Seal the lid of a small battery case that rides on a sewer float and must meet IP67. The seat is a flat metal frame, 72 × 200 mm outside, with an opening of 49 × 177 mm. Eight round stops of 7 mm diameter rise from it and hold the flat lid 2 mm above the seat. Measured from the middle of the frame, they stand 31 mm to each side at −68, 0 and 68 mm along it, and on the centre line 95 mm toward each end. The lid is opened for service and closed again with light M4 screws. One gasket a year is needed.

Light screws and a flat lid call for a soft seal, so I use closed-cell EPDM sponge. It gives way at low force, and water can't soak through it.

The sheet is 3 mm thick. The stops leave 2 mm, so it is squeezed by a third each time, however hard the screws are turned.

I have it cut in one piece by a plotter's knife, without a die, to the full 11.5 mm width of the frame, so there is no joint to leak. Eight 7 mm holes fit over the stops, which also hold the gasket in place while the lid is off. Inboard of each hole, 3 mm of sponge runs on unbroken. That strip is the seal, and the screws stand outside it. Outboard, 1.5 mm is left, which keeps the holes closed and the piece easy to lay down.

CAD program (OpenSCAD, mm):

```openscad
// Case gasket. It runs unbroken inboard of the bosses, so the screws stand outside the seal.

$fn = 96;

CASE_L = 72;
CASE_W = 200;
CASE_RIM_W = 11.5;
CASE_GASKET_FREE = 3;
CASE_LID_EDGE = 5;
CASE_STOP_D = 7;
CASE_LID_SCREWS = [
    for (x = [-1, 1], y = [-68, 0, 68]) [x * (CASE_L / 2 - CASE_LID_EDGE), y],
    for (y = [-1, 1]) [0, y * (CASE_W / 2 - CASE_LID_EDGE)]
];

module rounded_rectangle(l, w, r) {
    offset(r = r)
        square([l - 2 * r, w - 2 * r], center = true);
}

module case_frame() {
    difference() {
        square([CASE_L, CASE_W], center = true);
        rounded_rectangle(CASE_L - 2 * CASE_RIM_W, CASE_W - 2 * CASE_RIM_W, 2);
    }
}

module gasket() {
    linear_extrude(CASE_GASKET_FREE)
        difference() {
            case_frame();
            for (p = CASE_LID_SCREWS)
                translate(p)
                    circle(d = CASE_STOP_D);
        }
}

gasket();
```
